- Keeps two thin ball bearings apart on a motor's hollow shaft, and carries the clamping force from one inner ring to the other.
- Shaft: 34.99 mm across.
- Inner rings: 35 mm bore with 0.3 mm chamfers, 37.8 mm outside. Taking the lower ring's upper face as zero, the upper ring's lower face lies at 3.0 mm.
- That distance also sets a preload spring of 155 N/mm between the outer rings, so it must repeat closely.
- Around it: a fixed shoulder with a 41 mm bore, and the preload spring, which also stands still, with a 40 mm bore. The spacer turns with the shaft and must touch neither.
- Clamping force: 3.4 kN, steady.
- Clean and dry behind bearing shields; 1,500 a year.

The length matters most: an error of 0.05 mm changes the preload by 155 × 0.05 = 8 N. The ring is therefore turned on the end of a tube, parted off and faced to 3.0 mm, with both faces parallel.

Outside it matches the inner rings at 37.8 mm, which leaves 1.6 mm to the fixed shoulder and 1.1 mm to the spring. The 35.1 mm bore slides freely over the shaft, since the bearings do the centring. Chamfers of 0.3 mm in the bore help it onto the shaft, and the outer edges are broken by 0.1 mm.

After the chamfers each end face keeps about 109 mm². The clamping force puts 3400/109 = 31 MPa on it, far below the yield of 6061-T6. Steel would add mass without need, and in this dry place the aluminium needs no coating.

The model, in build123d:

```python
"""Bearing spacer. z = 0 is the motor's rear face; the lower ring's upper face, the brief's zero, lies at z = 15."""

from build123d import *

SEAM_EDGE = 0.1
LEAD_IN = 0.3
BEARING_BORE = 35
BEARING_W = 5
INNER_RING_D = 37.8
LOWER_BEARING_Z = 10
UPPER_BEARING_Z = 18
SPACER_Z = LOWER_BEARING_Z + BEARING_W
SPACER_BORE = BEARING_BORE + 0.1


def half_section(corners):
    """Half of a turned section, from corners (diameter, z) or (diameter, z, chamfer)."""
    with BuildSketch(Plane.XZ) as section:
        with BuildLine():
            Polyline([(c[0] / 2, c[1]) for c in corners], close=True)
        make_face()
        for d, z, size in (c for c in corners if len(c) == 3):
            chamfer(section.vertices().sort_by_distance((d / 2, z, 0))[0], size)
    return section.sketch


with BuildPart() as spacer:
    revolve(half_section([(SPACER_BORE, SPACER_Z, LEAD_IN), (INNER_RING_D, SPACER_Z, SEAM_EDGE),
                          (INNER_RING_D, UPPER_BEARING_Z, SEAM_EDGE), (SPACER_BORE, UPPER_BEARING_Z, LEAD_IN)]), Axis.Z)

result = spacer.part
```
